The cross tubes of a small robot's welded steel frame are open at both ends. This part closes them and gives the front brush head something to bolt to.

- Tube: 30 × 90 mm outside, 2 mm wall, 2 mm inside corner radius.
- Two M8 bolts enter along the tube's axis, on the middle of its width, 7 mm below and 21 mm above mid-height.
- The bolted part lies flat against the tube's end, so nothing may stand proud there.
- The brush head weighs 100 N, centred 110 mm ahead of the bolts, and is shared by two tube ends.
- Holes for other fasteners start about 9 mm from the tube's end and must stay usable.
- Four per robot, 1200 a year; the rear pair only closes its tube.
- Outdoors, in spray.

A cap as thin as the tube's 2 mm wall would hold fewer than two turns of an M8 thread. I make the cap from 8 mm steel plate, which gives one full diameter of thread, and it stays clear of the fastener holes 9 mm in.

It measures 25.6 × 85.6 mm with 2 mm corners, so it drops into the bore with 0.2 mm of play all round. Set flush with the tube's end, it is welded round on the end face and ground flat. A cap laid over the end would widen the frame and put its seam round the outside.

The outline is laser-cut; the two holes are drilled and tapped M8. Mild steel welds to the tube without trouble and is coated with it, the threads masked. The rear caps keep the same holes, so there is one part to stock. Nothing is bolted there, and left open each rear cap would have two 8 mm holes with bare threads in the spray and wouldn't close its tube. So a stainless M8 × 8 set screw, bedded in sealant, goes into each hole after coating, four per robot. It is as long as the cap is thick and sits flush at both faces.

The part in build123d (millimetres):

```python
"""Frame cap. It is let into the tube's end, welded round on the end face and ground flush: the seam lies about 9 mm from the holes for other fasteners.

x runs across the tube's width, y up from its mid-height, and z along the tube from the middle of the cap's thickness.
FRAME_Z (the tube's mid-height) and BRACKET_BOLT_Z are heights above the surface that the robot runs on.
"""

from build123d import *

TUBE_W, TUBE_H, TUBE_WALL, TUBE_R = 30, 90, 2, 4
FRAME_Z = 65
FRAME_CAP_T = 8
FRAME_CAP_PLAY = 0.2  # all round, in the tube's bore
BRACKET_BOLT_Z = (58, 86)
UP = (0, 0, 1)
FORWARD = (0, 1, 0)
RIGHT = (1, 0, 0)


def at(x, y, z, axis=UP, x_dir=None):
    """A place whose z axis points along axis."""
    return Location(Plane((x, y, z), x_dir=x_dir or (FORWARD if axis[0] else RIGHT), z_dir=axis))


def holes(d, depth, spots, axis=UP):
    with Locations(*[at(*spot, axis) for spot in spots]):
        Hole(d / 2, depth)


inset = TUBE_WALL + FRAME_CAP_PLAY
with BuildPart() as part:
    with BuildSketch():
        RectangleRounded(TUBE_W - 2 * inset, TUBE_H - 2 * inset, TUBE_R - TUBE_WALL)
    extrude(amount=FRAME_CAP_T / 2, both=True)
    holes(8, FRAME_CAP_T, [(0, z - FRAME_Z, 0) for z in BRACKET_BOLT_Z])  # tapped M8; in the rear caps set screws in sealant shut them

result = part.part
```
